Please design the base cover of a micro servo. It closes the electronics room and holds the lead's exit. Take z = 0 at the servo's underside and x = 0 at the output axis; sizes in mm.

- Case above: outline 23.6 x 11.7, x -5.9 to 17.7, seam at z 3.4. Locating lips hang to z 2.95, their outer faces 0.8 inside the outline; they are 11.6 long on each side and 5.6 at each end.
- Circuit board: 20.8 x 9.6, centred at x 6.0, z 2.0 to 2.8, carried from above. Its corners are notched, 1.4 clear of the screws' axes. Solder joints reach down to z 1.5.
- Motor: 10 across the case's width, centred at x 11.85, reaching down past the seam to z 2.8.
- Lead: three 1.2 wires side by side, leaving at x -5.9, centred on z 1.4. A tongue 3.8 wide presses on them from above, down to z 1.75.
- Four 1.2 screws, 1.35 in from the sides, with heads 2.0 across and 0.5 high. They clamp the whole case.
- The airframe's skin lies at z -0.6; nothing may touch it.

Indoor use, some dust, 100,000 a year.

A shallow tray does the job, injection moulded in PA6-GF30 and parted at its rim, z 3.4. All walls draft 0.5 degrees or more from there.

The floor is 0.8 mm thick, which puts it right under the wires. The upper walls are 0.75 mm, so the case's lips slip inside with 0.05 mm a side and make a stepped joint against dust along about half of the rim. The rest meets the case face to face, clamped by the screws, which will do for some dust indoors.

Below the board the side walls thicken to 1.3 mm. That forms a ledge 0.15 mm under the board's long edges: it doesn't load the solder joints, but catches the board if it is pushed down.

A notch 3.9 mm wide in the end wall takes the lead and the tongue that grips it.

Solid corner posts pass the screws through 1.4 mm holes. The heads sit in open corner recesses 0.5 mm deep, so they end flush with the base.

The part in OpenSCAD (millimetres):

```openscad
// Bottom cover.

$fn = 96;

LENGTH = 23.6;
WIDTH = 11.7;
AXIS_FROM_END = 5.9;
MID_X = LENGTH / 2 - AXIS_FROM_END;
LOWER_SEAM = 3.4;
CORNER_R = 0.5;
SMALL_R = 0.2;
DRAFT = 0.5;
STEP_DRAFT = 3;
COVER_WALL = 0.75;
CASE_WALL = 1.25;
FLOOR = 0.8;
SCREW_HEAD_H = 0.5;
RECESS_R = 1.15;
SCREW_INSET = 1.35;
POST_R = 1.25;
SCREW_HOLE_D = 1.4;
SCREWS = [for (i = [-1, 1], j = [-1, 1]) [MID_X + i * (LENGTH / 2 - SCREW_INSET), j * (WIDTH / 2 - SCREW_INSET)]];
CORNERS = [for (i = [-1, 1], j = [-1, 1]) [MID_X + i * LENGTH / 2, j * WIDTH / 2]];
// the board hangs on motor and potentiometer, free of ledge and lips
LEDGE_WALL = 1.3;
LEDGE_POST_R = 1.9;
BOARD_PLAY = 0.15;
BOARD_Z = 2.0;
NOTCH_W = 3.9;

STEPS = 16;  // facets of a drawn arc
eps = 0.01;


// Turns the children over, to grow down from height z.
module down(z) {
    translate([0, 0, z]) mirror([0, 0, 1]) children();
}

// [height, inset] along a wall that leans in and is rounded at its end.
function wall_profile(h, end_r, start = 0) =
    let (inset = (h - end_r) * tan(DRAFT) + end_r / cos(DRAFT))
    concat(
        [[start, start * tan(DRAFT)]],
        [for (i = [0 : STEPS])
            let (a = DRAFT + (90 - DRAFT) * i / STEPS)
            [h - end_r + end_r * sin(a), inset - end_r * cos(a)]]
    );

// Radius r at height 0, leaning in up to h.
module drafted_cylinder(r, h, angle = DRAFT, start = -eps) {
    translate([0, 0, start])
        cylinder(h = h - start, r1 = r - start * tan(angle), r2 = r - h * tan(angle));
}

// Size at height 0, leaning in up to h.
module drafted_block(size, h) {
    base = [for (s = size) s + 2 * eps * tan(DRAFT)];
    translate([0, 0, -eps])
        linear_extrude(height = h + eps,
                       scale = [for (i = [0, 1]) (size[i] - 2 * h * tan(DRAFT)) / base[i]])
            square(base, center = true);
}

module case_body() {
    profile = wall_profile(LOWER_SEAM, SMALL_R);
    hull()
        for (i = [-1, 1], j = [-1, 1])
            translate([MID_X + i * (LENGTH / 2 - CORNER_R), j * (WIDTH / 2 - CORNER_R), 0])
                rotate_extrude()
                    polygon(concat(
                        [[0, 0]],
                        [for (p = profile) [CORNER_R - p[1], p[0]]],
                        [[0, LOWER_SEAM]]
                    ));
}

// The four corners of the case, each rounded with r about its screw.
module corner_squares(r, h, angle, start = -eps) {
    for (c = CORNERS)
        translate(c)
            hull()
                for (i = [-1, 1], j = [-1, 1])
                    translate([i * SCREW_INSET, j * SCREW_INSET, 0])
                        drafted_cylinder(r, h, angle, start);
}

// The inside of the cover, round its four screw posts.
module board_room(h) {
    difference() {
        translate([MID_X, 0, 0])
            drafted_block([LENGTH - 2 * COVER_WALL, WIDTH - 2 * COVER_WALL], h);
        corner_squares(POST_R, h + eps, -DRAFT, -2 * eps);
    }
}

// A quarter of the room inside the ledge: a rounded corner on either side of the post.
function ledge_quarter(inset) =
    let (
        screw = [LENGTH / 2 - SCREW_INSET, WIDTH / 2 - SCREW_INSET],
        x = LENGTH / 2 - LEDGE_WALL - CORNER_R,
        y = WIDTH / 2 - LEDGE_WALL - CORNER_R,
        reach = LEDGE_POST_R + CORNER_R,
        end_corner = [x, screw[1] - sqrt(pow(reach, 2) - pow(screw[0] - x, 2))],
        side_corner = [screw[0] - sqrt(pow(reach, 2) - pow(screw[1] - y, 2)), y],
        a = atan2(screw[1] - end_corner[1], screw[0] - end_corner[0]),
        b = atan2(screw[1] - side_corner[1], screw[0] - side_corner[0]),
        r = CORNER_R - inset,
        post_r = LEDGE_POST_R + inset
    )
    concat(
        [for (i = [0 : STEPS]) let (t = a * i / STEPS)
            end_corner + r * [cos(t), sin(t)]],
        [for (i = [1 : STEPS - 1]) let (t = a + (b - a) * i / STEPS)
            screw - post_r * [cos(t), sin(t)]],
        [for (i = [0 : STEPS]) let (t = b + (90 - b) * i / STEPS)
            side_corner + r * [cos(t), sin(t)]]
    );

function ledge_outline(inset) =
    let (q = ledge_quarter(inset), last = len(q) - 1)
    concat(
        q,
        [for (i = [last : -1 : 0]) [-q[i][0], q[i][1]]],
        [for (p = q) -p],
        [for (i = [last : -1 : 0]) [q[i][0], -q[i][1]]]
    );

module ledge_room(h) {
    profile = wall_profile(h, SMALL_R, -eps);
    rings = [for (p = profile) [for (q = ledge_outline(p[1])) [q[0], q[1], p[0]]]];
    n = len(rings[0]);
    top = len(rings) - 1;
    translate([MID_X, 0, 0])
        polyhedron(
            points = [for (ring = rings) for (p = ring) p],
            faces = concat(
                [[for (i = [0 : n - 1]) i]],
                [for (k = [0 : top - 1], i = [0 : n - 1])
                    [k * n + i, (k + 1) * n + i, (k + 1) * n + (i + 1) % n]],
                [for (k = [0 : top - 1], i = [0 : n - 1])
                    [k * n + i, (k + 1) * n + (i + 1) % n, k * n + (i + 1) % n]],
                [[for (i = [n - 1 : -1 : 0]) top * n + i]]
            ),
            convexity = 6
        );
}


difference() {
    down(LOWER_SEAM) case_body();
    // Corner recesses for the screw heads
    corner_squares(RECESS_R, SCREW_HEAD_H, STEP_DRAFT);
    // Room for the board, and below its ledge for wires and solder joints
    down(LOWER_SEAM) board_room(LOWER_SEAM - BOARD_Z + BOARD_PLAY);
    down(BOARD_Z - BOARD_PLAY) ledge_room(BOARD_Z - BOARD_PLAY - FLOOR);
    // Notch for the lead
    down(LOWER_SEAM)
        translate([-AXIS_FROM_END, 0, 0])
            drafted_block([4 * CASE_WALL, NOTCH_W], LOWER_SEAM - FLOOR);
    // Screw holes
    down(LOWER_SEAM)
        for (s = SCREWS)
            translate(s) drafted_cylinder(SCREW_HOLE_D / 2, LOWER_SEAM);
}
```
